An absolute encoder in a robot joint rides on a turning tube that may run out by 0.1 mm, and this piece must stop the encoder's case from rotating, yet let it follow the run-out with less than 2 N. From the tube's axis, the case offers two raised bosses with M2.5 threads at 18 mm radius, at 30° and 210°, level with three fixed posts with M3 threads at 38 mm radius, at 60°, 180° and 300°. Leads come out through the tube's 19 mm bore, only 0.5 mm is free between the case and the bosses' tops, and the joint is closed against dust; 300 pieces a year.

It must be soft sideways and stiff in rotation, which suits thin leaves cut into one flat sheet. I use 0.5 mm spring strip of stainless 301. It is laser-cut, and its burr is brushed off by hand, as tumbling would bend the leaves.

Slits 0.8 mm wide free a square middle, four leaves and two small pads for the encoder's bosses. One pair of leaves gives way in one direction, and the other pair square to it. Each leaf is 0.8 mm wide and about 20 mm long, so two of them give 2 x 12EI/L³, roughly 12 N/mm. A run-out of 0.1 mm then costs about 1.2 N. The stiffness against turning is to be tested.

The disc is 50 mm across, which leaves a rim of about 2.5 mm outside the slits. Three 7 mm arms reach the posts, and a 20 mm hole clears the leads.

The model, in FreeCAD:

```python
"""Large retaining plate."""

import math
import FreeCAD as App
import Part
from FreeCAD import Vector

TUBE_BORE = 19
POST_R = 38
ENCODER_D = 42
RETAINER_R = 25
POST_ANGLE = 60
RETAINER_T = 0.5
LEAF_W = 0.8
LEAF_ROOT = 3
LEAF_PAD_R = 2.3
RETAINER_ARM_W = 7
CLEAR = {2.5: 2.9, 3: 3.4}


def polar(r, angle):
    return r * math.cos(math.radians(angle)), r * math.sin(math.radians(angle))


def circle_of(r, count, z=0, start=0):
    """Places on a circle, facing up."""
    return [Vector(*polar(r, start + 360 * k / count), z) for k in range(count)]


def holes(places, d, depth):
    return [Part.makeCylinder(d / 2, depth, place) for place in places]


def posts():
    return circle_of(POST_R, 3, 0, POST_ANGLE)


def encoder_screws():
    return circle_of(ENCODER_D / 2 - 3, 2, 0, 30)


def slot(a, b, width):
    """A bar with round ends, centred on a and b."""
    along = (b - a).normalize() * (width / 2)
    side = Vector(-along.y, along.x, 0)
    outline = Part.Wire([
        Part.LineSegment(a - side, b - side).toShape(),
        Part.Arc(b - side, b + along, b + side).toShape(),
        Part.LineSegment(b + side, a + side).toShape(),
        Part.Arc(a + side, a - along, a - side).toShape(),
    ])
    return Part.Face(outline).extrude(Vector(0, 0, RETAINER_T))


def leaf_slits():
    """Half of the slits that free the retaining plate's square middle, its four leaves and the encoder's two pads."""
    pad = encoder_screws()[0]
    x, y = pad.x, pad.y
    inner, outer = x - LEAF_W, x + LEAF_W
    root, corner = inner - LEAF_ROOT, outer - LEAF_ROOT / 2
    lines = [[(inner, y), (inner, LEAF_ROOT - outer)],
             [(-root, -inner), (root, -inner), (root, -outer), (corner, -outer), (outer, -corner), (outer, corner), (corner, outer), (LEAF_ROOT - LEAF_W - root, outer)]]
    slots = [slot(Vector(*a, 0), Vector(*b, 0), LEAF_W) for line in lines for a, b in zip(line, line[1:])]
    slits = slots[0].multiFuse(slots[1:] + [Part.makeCylinder(LEAF_PAD_R + LEAF_W, RETAINER_T, pad)]).removeSplitter()
    slits = slits.cut(Part.makeCylinder(LEAF_PAD_R, RETAINER_T, pad))
    slits = slits.cut(Part.makeBox(LEAF_W, y, RETAINER_T, Vector(x - LEAF_W / 2, 0, 0)))
    return slits.removeSplitter()


def retaining_plate():
    """Keeps the absolute encoder from turning, with 350 N m/rad (small: 210). Two pairs of leaves, square to each other, follow 0.1 of run-out with 1 N (small: 3 N)."""
    slits = leaf_slits()
    plate = Part.makeCylinder(RETAINER_R, RETAINER_T)
    plate = plate.multiFuse([slot(Vector(0, 0, 0), post, RETAINER_ARM_W) for post in posts()]).removeSplitter()
    plate = plate.cut(Part.makeCylinder(TUBE_BORE / 2 + 0.5, RETAINER_T))
    for angle in (0, 180):
        plate = plate.cut(slits.rotated(Vector(0, 0, 0), Vector(0, 0, 1), angle))
    plate = plate.cut(holes(posts(), CLEAR[3], RETAINER_T))
    plate = plate.cut(holes(encoder_screws(), CLEAR[2.5], RETAINER_T))
    return plate.removeSplitter()


result = retaining_plate()
Part.show(result)
```
